For a robot that directs traffic, a left hand is needed with an open palm that drivers can read; it never grips. It sits under a bracket plate 4 mm thick, whose lower face is 49 mm below the wrist axis and which has a 20 mm centre bore and four 3.4 mm holes on a 31.5 mm circle, at 45 degrees to the wrist axis. A fingerless glove goes over it, about 94 mm across the palm and 42 mm thick, in cloth of 2 mm. Shoulder to fingertip should look human, so the longest finger may end up to 200 mm from the wrist axis. The hand carries 0.5 kg strapped to the palm, and the wrist drive can press a fingertip against an obstacle with its peak of 6 N m. It works in rain. Fifty a year.

Nothing in the hand moves, so palm, four fingers and thumb are one piece, printed in PA12 powder, filled and painted grey. The palm is solid and 2 mm smaller all round than the glove's outside, so that the cloth lies smooth.

The longest finger ends 181 mm from the wrist axis, and the others are graded behind it. Fingers taper from 15.5 to 13.5 mm and the thumb from 18 to 15. With 6 N m at 181 mm, a blocked fingertip sees 33 N; on a free length under 73 mm and a 15.5 mm root that is below 7 MPa.

At the top a 38 mm disc meets the bracket, and a 19.4 mm spigot, 3 mm high, centres the hand in the bore. Four blind pilot holes of 2.3 mm, 10.5 mm deep, take tapping screws of 13 mm, of which 9 mm bite after passing the plate.

The model, in CadQuery:

```python
"""Hand left."""

import math

import cadquery as cq

PILOT_HOLE = 2.3  # for ST2.9 screws in nylon
HAND_FACE = 49
HAND_PCD = 31.5
HAND_PILOT = 20
FINGERS = ((-28, 174), (-9.5, 181), (9.5, 175), (28, 161))


def centred(*rows):
    return tuple((z, -half, half, front, back, full) for z, half, front, back, full in rows)


GLOVE = centred((-128, 13, -43, 43, 3.2), (-112, 17, -47, 47, 3.2), (-92, 20, -48, 46, 3), (-74, 21, -44, 41, 2.8), (-60, 22, -39, 38, 2.7), (-50, 23, -33, 32, 2.7))
GLOVE_T = 2
DIGITS = [((0, y * 0.93, -108), (-8, y, -tip), 15.5, 13.5) for y, tip in FINGERS] + [((-1, -20, -66), (-14, -56, -132), 18, 15)]


def section(z, x0, x1, y0, y1, full, arcs=4):
    def curve(v):
        return math.copysign(abs(v) ** (2 / full), v)

    def place(t):
        return cq.Vector((x0 + x1) / 2 + (x1 - x0) / 2 * curve(math.cos(t)), (y0 + y1) / 2 + (y1 - y0) / 2 * curve(math.sin(t)), z)

    edges = []
    spans, sweep = 24 // arcs, 2 * math.pi / arcs
    for first in (math.pi / 4 + k * sweep for k in range(arcs)):
        fine = [place(first + k * sweep / 400) for k in range(401)]
        run = [0]
        for a, b in zip(fine, fine[1:]):
            run.append(run[-1] + (b - a).Length)
        points = [fine[0]]
        for k in range(1, spans):
            s = run[-1] * k / spans
            i = sum(r <= s for r in run) - 1
            points.append(fine[i] + (fine[i + 1] - fine[i]) * ((s - run[i]) / (run[i + 1] - run[i])))
        points.append(fine[-1])
        ways = [(place(t + 0.001) - place(t - 0.001)).normalized() * (run[-1] / spans) for t in (first, first + sweep)]
        edges.append(cq.Edge.makeSpline(points, tangents=ways, parameters=list(range(spans + 1)), scale=False))
    return cq.Wire.assembleEdges(edges)


def even(rows, count):
    """Rows at even steps, on curves that pass through the given ones and never overshoot them."""
    steps = [math.hypot(b[0] - a[0], max(abs(v - u) for u, v in zip(a[1:5], b[1:5]))) for a, b in zip(rows, rows[1:])]
    rates = [[(v - u) / h for u, v in zip(a, b)] for a, b, h in zip(rows, rows[1:], steps)]
    slopes = [rates[0], *([2 * p * q / (p + q) if p * q > 0 else 0 for p, q in zip(a, b)] for a, b in zip(rates, rates[1:])), rates[-1]]
    out = []
    for i in range(count):
        s, k = i * sum(steps) / (count - 1), 0
        while k < len(steps) - 1 and s > steps[k]:
            s, k = s - steps[k], k + 1
        t, h = s / steps[k], steps[k]
        out.append([(1 + 2 * t) * (1 - t) ** 2 * a + t * (1 - t) ** 2 * h * p + t * t * (3 - 2 * t) * b + t * t * (t - 1) * h * q for a, b, p, q in zip(rows[k], rows[k + 1], slopes[k], slopes[k + 1])])
    return out


def body(rows, wall):
    """The smooth room inside a wall through the rows, which runs past both ends."""

    def slope(k, i):
        below, above = rows[max(k - 1, 0)], rows[min(k + 1, len(rows) - 1)]
        return (above[i] - below[i]) / (above[0] - below[0])

    inner = [[r[0], *(r[i] + wall * math.hypot(1, slope(k, i)) * (1 if i % 2 else -1) for i in range(1, 5)), r[5]] for k, r in enumerate(rows)]
    inner[0][0] -= 1
    inner[-1][0] += 1
    return cq.Workplane(obj=cq.Solid.makeLoft([section(*r) for r in even(inner, 10)]))


def finger(root, tip, thick, thin):
    """A finger from root to tip."""
    way = cq.Vector(*tip) - cq.Vector(*root)
    length, r = way.Length, thin / 2 - 1
    lean = math.atan2((thick - thin) / 2, length)
    middle = (lean + math.pi / 2) / 2
    x, z = thin / 2 - r / math.tan(middle), length - r  # centre of the tip's rounding
    profile = (
        cq.Workplane("XZ")
        .moveTo(0, 0)
        .lineTo(thick / 2, 0)
        .lineTo(x + r * math.cos(lean), z + r * math.sin(lean))
        .threePointArc((x + r * math.cos(middle), z + r * math.sin(middle)), (x, length))
        .lineTo(0, length)
        .close()
    )
    place = cq.Location(cq.Plane(origin=root, xDir=(1, 0, 0), normal=way))
    return profile.revolve(360, (0, 0), (0, 1)).val().moved(place)


def hand_form():
    bottom, top = GLOVE[0][0] + GLOVE_T, GLOVE[-1][0] - 1
    room = cq.Workplane("XY", origin=(0, 0, bottom)).box(200, 200, top - bottom, centered=(True, True, False))
    flange = cq.Workplane("XY", origin=(0, 0, -HAND_FACE)).circle((HAND_PCD + 6.5) / 2).extrude(-12)
    pilot = cq.Workplane("XY", origin=(0, 0, -HAND_FACE)).circle((HAND_PILOT - 0.6) / 2).extrude(3)
    fingers = cq.Workplane("XY").newObject([finger(*digit) for digit in DIGITS])
    return flange.union(pilot).union(body(GLOVE, GLOVE_T).intersect(room)).union(fingers)


def make_hand():
    screws = (
        cq.Workplane("XY", origin=(0, 0, -HAND_FACE))
        .polarArray(HAND_PCD / 2, 45, 360, 4)
        .circle(PILOT_HOLE / 2)
        .extrude(-10.5)
    )
    return hand_form().cut(screws)


result = make_hand()
```
